- Purpose: bring a hydraulic motor's torque into an aluminium belt pulley, and carry that end of the pulley in a bearing.
- Datum: the pulley's outer face.
- Inward: the pulley's bore is 40 mm across and 47 mm deep, with a keyway for an 8 x 7 x 40 mm key. An M10 cap screw with a 16 mm head, at its bottom, is tightened with the hub in place. Its washer, 28 mm across, goes in before the hub, and its outer face lies 44.5 mm inward.
- Outward: a ball bearing of 40 x 52 x 7 mm starts at 12 mm. Its inner ring is 44 mm across at the shoulder. Before it the hub passes a 54 mm hole in a rail.
- Motor shaft: 25 mm with an 8 mm key standing 3 mm proud, 24 mm of it straight; its tip reaches 33 mm inward.
- 190 N m at peak, reversing, at 920 rpm.
- 40 a year, for outdoor use.

The motor's key decides the material. At 190 N m it pushes with 190 / 0.0125 = 15.2 kN on 3 × 24 mm, which is 211 MPa and can reverse. I put that into 42CrMo4 and let the pulley see the larger diameter.

The hub is turned, 63 mm long. The first 44 mm are 40.05 mm across, a press fit in the pulley. A collar 43.5 mm across and 12 mm long stops against the pulley's face and sets the bearing's place. It stays just under the inner ring's shoulder. The last 7 mm are the bearing seat, turned in one holding with the bore so that they run true.

The bore is 25.04 mm right through, so the motor slides in and the pulley's screw passes.

The two keyways lie opposite each other. One above the other they would leave 0.2 mm of steel; this way there are 3.5 mm under the outer key and 4.2 mm over the motor's.

The part in build123d (millimetres):

```python
"""Motor hub. z runs outward from its inner end, which lies 44 mm inward of the pulley's outer face."""

from build123d import *

B6808 = (40, 44, 52, 7)
LEAD = 0.5  # lead-in chamfers
K6 = 0.008
PRESS = 0.02
KEY_PLAY = 0.06
MOTOR_HUB_L, MOTOR_HUB_COLLAR, MOTOR_HUB_PRESS = 44, 12, 0.05  # a steel hub, keyed into the pulley, runs in its own bearing and takes the motor's shaft
HUB_KEY = (8, 7, 40, 4)  # DIN 6885, opposite the motor's key
SHAFT_D = 25
KEY_8 = (8, 7, 32, 4)
KEYWAY_8 = 3.3
DOWN = (Align.CENTER, Align.CENTER, Align.MAX)


def outline(corners, plane=Plane.XY):
    """A flat shape through corners (x, y) or (x, y, radius)."""
    with BuildSketch(plane) as shape:
        Polygon(*[c[:2] for c in corners], align=None)
        for x, y, radius in [c for c in corners if len(c) == 3]:
            fillet(shape.vertices().sort_by_distance((x, y, 0))[0], radius)
    return shape.sketch


def steps(sections, bore=0):
    """The half section of a shaft along z from 0, for (diameter, length) steps, with a lead-in at each end."""
    corners, z = [], 0
    for d, length in sections:
        corners += [(d / 2, z), (d / 2, z + length)]
        z += length
    first, last = corners[0][0], corners[-1][0]
    return outline([(bore / 2, 0), (first - LEAD, 0), (first, LEAD), *corners[1:-1], (last, z - LEAD), (last - LEAD, z), (bore / 2, z)], Plane.XZ)


def keyway(key, shaft, at):
    """The outline of a key's seat, on its floor, on the +x side of a shaft along z."""
    with BuildSketch(Plane.YZ.offset(shaft / 2 - key[3])) as seat:
        with Locations((0, at)):
            SlotOverall(key[2], key[0] - PRESS, rotation=90)
    return seat.sketch


MOTOR_HUB_STEPS = [(B6808[0] + MOTOR_HUB_PRESS, MOTOR_HUB_L), (B6808[1] - 0.5, MOTOR_HUB_COLLAR), (B6808[0] + K6, B6808[3])]
MOTOR_HUB_BORE = SHAFT_D + 0.04

length = sum(step[1] for step in MOTOR_HUB_STEPS)
with BuildPart() as hub:
    revolve(steps(MOTOR_HUB_STEPS, MOTOR_HUB_BORE), Axis.Z)
    with Locations((0, 0, length)):
        Cone(MOTOR_HUB_BORE / 2, MOTOR_HUB_BORE / 2 + LEAD, LEAD, align=DOWN, mode=Mode.SUBTRACT)
    Box(SHAFT_D / 2 + KEYWAY_8, KEY_8[0] + KEY_PLAY, length, align=(Align.MIN, Align.CENTER, Align.MIN), mode=Mode.SUBTRACT)
    extrude(keyway(HUB_KEY, B6808[0], MOTOR_HUB_L / 2).rotate(Axis.Z, 180), HUB_KEY[1], mode=Mode.SUBTRACT)

result = hub.part
```
